Left side plate of a two-plate robot arm, with two hydraulic rams between the plates.

- Datum: shoulder pivot; x toward the elbow, z up with the arm level.
- Bushes to be held, by outside diameter: shoulder 39 mm at (0, 0); elbow 34 mm at (980, 0); ram anchors 28 mm at (503, −34) and 23 mm at (545, 18).
- A 56 mm cap covers each bush from outside, on four M4 screws on a 47 mm circle.
- Two valve blocks, 80 × 40 mm, stand on the inner face at (325, 50) and (425, 50), on M4 screws at 23.8 × 26.2 mm.
- The opposite plate is 112 mm away. The two must act as one beam, with their bores in line.
- Loads on this plate: 20.3 kN at the larger anchor and up to 1.9 kN m of bending.
- Bushes are 16 to 16.5 mm long, including a flange of 1.5 to 2 mm that lies on the inner face.
- Dust and knocks; 10 a year.

The bushes set the thickness: 15.9 mm plate holds them over most of their length, with no welded bosses, and is deep enough to tap for caps and valves. I use 6061-T6, cut to outline, pocketed and bored on a router, then painted. Steel of the same thickness would weigh almost three times as much.

The plate is deepest, about 185 mm, a third of the way out, and tapers to about 135 mm at the elbow. Four panels are recessed 5 mm on the outside, where bending stress is low, and the rims stay full. Even with 1.9 kN m taken at a row of screw holes, the stress stays under 50 MPa.

The anchor bush presses at 20,300 / (25 × 13.5) = 60 MPa, counting only the length that the plate backs.

The bushes go in from the inner face. On a sharp edge the radius under a flange would hold it off the plate, and the shoulder and elbow have only 0.2 mm of play to lose. All four bores therefore have a 1.5 mm chamfer on the inner face, the least that suits flanged bushes of this size. It leaves each flange a seat at least 2 mm wide, except at the shoulder's four cap screw holes, which run under the flange's rim and leave 0.5 mm there.

Rows of sunk M6 holes near the edges take four cross plates, and three M8 holes take spacers nearer the shoulder. Reamed 6 mm dowel holes at three of the cross plates line up the bores. A 4 mm bevel breaks the outer edge against knocks.

The part in CadQuery (millimetres):

```python
"""Upper arm left."""

import math
import cadquery as cq

T13 = 12.7
T16 = 15.88
LEAD = 0.5  # lead-in chamfer
FLANGE_LEAD = 1.5  # chamfer that clears the radius under a bush's flange
CLEARANCE = {6: 6.6, 8: 9}
UPPER_L = 980
FORE_GAP = 76  # between the forearm's plates, and between the yoke's cheeks
FORE_OUT = FORE_GAP / 2 + T16
UPPER_IN = FORE_OUT + 2.2  # a bush's flange and play
UPPER_OUT = UPPER_IN + T16
SHOULDER_PIN = 35
ELBOW_PIN = 30
BUSH_WALL = 1.5
SHOULDER_RAM_AT, ELBOW_RAM_AT = (503, -34), (545, 18)  # on the upper arm
SHOULDER_RAM_PIN, ELBOW_RAM_PIN = 25, 20
EDGE, WEB_INSET = 4, 5  # bevel of the links' plates; webs lie this far inside their edges


def polar(r, angle, centre=(0, 0)):
    return centre[0] + r * math.cos(math.radians(angle)), centre[1] + r * math.sin(math.radians(angle))


def four(a, b, centre=(0, 0)):
    return [(centre[0] + i * a / 2, centre[1] + j * b / 2) for i, j in ((-1, -1), (1, -1), (1, 1), (-1, 1))]


def outline(plane, *corners, r=0):
    """A rounded polygon through (x, y) or (x, y, radius)."""
    points = [cq.Vector(c[0], c[1]) for c in corners]
    for k, corner in enumerate(corners):
        p, size = points[k], corner[2] if len(corner) > 2 else r
        u, v = (points[k - 1] - p).normalized(), (points[(k + 1) % len(points)] - p).normalized()
        half = u.getAngle(v) / 2
        back = size / math.tan(half)
        a, b = p + u * back, p + v * back
        middle = p + (u + v).normalized() * (size / math.sin(half) - size)
        plane = plane.lineTo(a.x, a.y) if k else plane.moveTo(a.x, a.y)
        plane = plane.threePointArc((middle.x, middle.y), (b.x, b.y))
    return plane.close()


def on_web(a, b, skip, length, along=0):
    """A point (x, z) on the middle line of a spacer plate between a link's sides, measured from its centre.
    The plate follows the edge from a toward b, starting skip after a."""
    size = math.dist(a, b)
    dx, dz = (b[0] - a[0]) / size, (b[1] - a[1]) / size
    forward, inward = skip + length / 2 + along, WEB_INSET + T13 / 2
    return a[0] + dx * forward - dz * inward, a[1] + dz * forward + dx * inward


UPPER_CORNERS = [(-52, -48, 46), (150, -78, 200), (265, -83, 300), (553, -67, 300), (UPPER_L + 66, -64, 63), (UPPER_L + 66, 66, 63), (280, 105, 120), (-52, 40, 40)]
UPPER_WEB_L, UPPER_WEB_SCREWS = 185, 4  # screws along each edge
UPPER_WEBS = [(UPPER_CORNERS[a][:2], UPPER_CORNERS[b][:2], skip, UPPER_WEB_L) for a, b, skip in ((3, 4, 25), (5, 6, 365), (5, 6, 572), (6, 7, 14))]
UPPER_DOWELLED = UPPER_WEBS[:2] + UPPER_WEBS[3:]  # the pair that closes the box, and the one at the shoulder
UPPER_SPACERS, RECESS, ELBOW_BOSS = [(165, 10), (268, 10), (371, 10)], 5, 100
UPPER_PANELS = [[(112, -52), (190, -58), (272, 76), (186, 60)], [(201, -58), (300, -58), (384, 76), (284, 80)], [(311, -58), (402, -52), (482, 71), (396, 76)],
                [(600, -42), (890, -40), (890, 48), (600, 64)]]
UPPER_CAPS = [(0, 0), (UPPER_L, 0), SHOULDER_RAM_AT, ELBOW_RAM_AT]
UPPER_VALVES = [(x, 50) for x in (325, 425)]

cap_bolts = [polar(47 / 2, 45 + 90 * k, cap) for cap in UPPER_CAPS for k in range(4)]
web_bolts = [on_web(*web, along=(UPPER_WEB_L - 40) * (k / (UPPER_WEB_SCREWS - 1) - 0.5)) for web in UPPER_WEBS for k in range(UPPER_WEB_SCREWS)]
web_dowels = [on_web(*web) for web in UPPER_DOWELLED]
valve_bolts = [p for valve in UPPER_VALVES for p in four(23.8, 26.2, valve)]

# drawn on the outer face; depths run inward
side = outline(cq.Workplane("XZ", origin=(0, UPPER_OUT, 0)), *UPPER_CORNERS).extrude(T16)
side = side.faces(">Y").edges().chamfer(EDGE)
for panel in UPPER_PANELS:
    side = outline(side, *panel, r=7).cutBlind(RECESS)
side = side.pushPoints([(UPPER_L, 0)]).circle(ELBOW_BOSS / 2 + 4).circle(ELBOW_BOSS / 2).cutBlind(1)

for (x, z), d in zip(UPPER_CAPS, (SHOULDER_PIN + 4, ELBOW_PIN + 4, SHOULDER_RAM_PIN + 2 * BUSH_WALL, ELBOW_RAM_PIN + 2 * BUSH_WALL)):
    pin_bore = (
        cq.Workplane("XY", origin=(x, 0, z))
        .polyline([
            (0, UPPER_IN),
            (d / 2 + FLANGE_LEAD, UPPER_IN),  # on the inner face, where the flange lies
            (d / 2, UPPER_IN + FLANGE_LEAD),
            (d / 2, UPPER_OUT - LEAD),
            (d / 2 + LEAD, UPPER_OUT),
            (0, UPPER_OUT),
        ])
        .close()
        .revolve(360, (0, 0), (0, 1))
    )
    side = side.cut(pin_bore)

side = side.pushPoints(cap_bolts).circle(4 / 2).cutBlind(T16)
side = side.pushPoints(web_bolts).circle(CLEARANCE[6] / 2).cutBlind(T16)
side = side.pushPoints(web_bolts).circle(11 / 2).cutBlind(6.5)
side = side.pushPoints(web_dowels).circle(6 / 2).cutBlind(T16)
side = side.pushPoints(UPPER_SPACERS).circle(CLEARANCE[8] / 2).cutBlind(T16)
side = side.pushPoints(valve_bolts).circle(4 / 2).cutBlind(T16)

result = side
```
